Foam darts leave a toy blaster's flywheels through this barrel, inside a decorative muzzle.

Datum: y along the bore, firing toward −y.
- Darts 12.7 mm across, 1 g, about 10 m/s; they must not catch at the entry.
- The flywheel carrier's front face stands at y −32.5.
- The blaster's front wall lies from −40 to −38.5 with a 17.2 mm hole. Cradles with the same bore stand at −35.6 to −34.4.
- Muzzle: mouth at −81, 19 mm across. It hangs by two hooks whose inner faces lie at x ±14.8, z −7 to 6. They pass a notch in the wall and must not spring inward later.
- A finger may push 10 N into the mouth.
- No screws can be reached here.
- Yearly need: 100,000.

With no screws, the neighbours must hold it. A collar 20.5 mm across and 1.4 mm thick lies between the front wall and the cradles, so the tube cannot go forward. Its rear end stands on the flywheel carrier, which takes the 10 N push.

The bore is 14 mm, 1.3 mm more than the dart, so the foam passes without drag. It flares to 15 mm at the rear to catch the dart's head. The tube runs from −32.5 to −68, hidden behind the muzzle's mouth.

In front of the collar a flat plate 29.2 mm wide fills the notch. It leaves 0.2 mm beside each hook, so the hooks stay locked once the tube is in.

I mould it in ABS. Core pins from both ends meet at the collar, so the bore is narrowest there and widens both ways for draft. The wall is about 1.5 mm at the collar.

CAD program (build123d, mm):

```python
"""Barrel liner."""

import math
from build123d import *

WALL = 1.5
SLIGHT = 0.6
TRAY_SEAM = -7
COLLAR_Y = -40
LINER_BORE = 14
LINER_FRONT = -68
LINER_REAR = -32.5


def point(axis, a, b, h):
    """a and b across the axis, in the order x, y, z; h along it."""
    return Vector(*{"x": (h, a, b), "y": (a, h, b), "z": (a, b, h)}[axis])


def rect(a0, a1, b0, b1):
    return [(a0, b0), (a1, b0), (a1, b1), (a0, b1)]


def inset(outline, by):
    """The outline with every side moved inward."""
    corners = [complex(*p) for p in outline]
    turn = math.copysign(1, sum((p.conjugate() * q).imag for p, q in zip(corners, corners[1:] + corners[:1])))
    normals = [1j * turn * (q - p) / abs(q - p) for p, q in zip(corners, corners[1:] + corners[:1])]
    moved = [p + by * (m + n) / (1 + (m.conjugate() * n).real) for p, m, n in zip(corners, normals[-1:] + normals, normals)]
    return [(p.real, p.imag) for p in moved]


def sewn(outlines):
    solid = Solid(Shell([Face(Wire.make_polygon(o)) for o in outlines]))
    return solid if solid.volume > 0 else Solid(solid.wrapped.Reversed())


def slab(axis, outline, start, end, draft=SLIGHT):
    """A drafted extrusion: the outline lies at start and shrinks toward end; a negative draft lets it grow."""
    low, high = ([point(axis, *p, h) for p in o] for o, h in ((outline, start), (inset(outline, abs(end - start) * math.tan(math.radians(draft))), end)))
    return sewn([low, high, *([low[k - 1], low[k], high[k], high[k - 1]] for k in range(len(low)))])


def traced(profile, place):
    """A closed outline through corners, each put in space by place; a list of three corners in it is an arc."""
    runs = [[place(*p) for p in (item if isinstance(item, list) else [item])] for item in profile]
    lines = [Edge.make_line(a[-1], b[0]) for a, b in zip(runs, runs[1:] + runs[:1]) if (a[-1] - b[0]).length > 1e-6]
    return Wire([Edge.make_three_point_arc(*run) for run in runs if len(run) == 3] + lines)


def turned(axis, at, profile):
    """A revolve of corners and arcs (radius, height)."""
    return Solid.revolve(Face(traced(profile, lambda r, h: point(axis, at[0] + r, at[1], h))), 360, Axis(point(axis, *at, 0), point(axis, 0, 0, 1)))


def peg(axis, at, d, start, end, draft=SLIGHT):
    """A drafted pin or hole: d at start, slimmer toward end; a negative draft lets it grow."""
    return turned(axis, at, [(0, start), (d / 2, start), (d / 2 - abs(end - start) * math.tan(math.radians(draft)), end), (0, end)])


LINER_COLLAR = (20.5, COLLAR_Y + 1.9, COLLAR_Y + 3.3)
TAB_X, TAB_Z = 16.3, (TRAY_SEAM + 0.1, 6)  # the muzzle's hooks

r, (d, front, rear) = LINER_BORE / 2, LINER_COLLAR
bore = peg("y", (0, 0), LINER_BORE + 1, COLLAR_Y, rear + 1, 0)
with BuildPart() as liner:
    add(turned("y", (0, 0), [(r + 0.3, LINER_FRONT), (r + 1.2, LINER_FRONT), (r + WALL, front), (r + 1.4, LINER_REAR - 0.1), (r + 0.5, LINER_REAR - 0.1), (r + 0.05, LINER_REAR - 1.5), (r, front)]))
    add(slab("y", rect(1.7 - TAB_X, TAB_X - 1.7, TAB_Z[0], TAB_Z[1] - 0.1), COLLAR_Y + 0.1, front, 0).cut(bore))  # closes the front wall's notch between the hooks
    add(peg("y", (0, 0), d, front, rear, 0).cut(bore))  # stops it going forward; the flywheel carrier stops it going back

result = liner.part
```
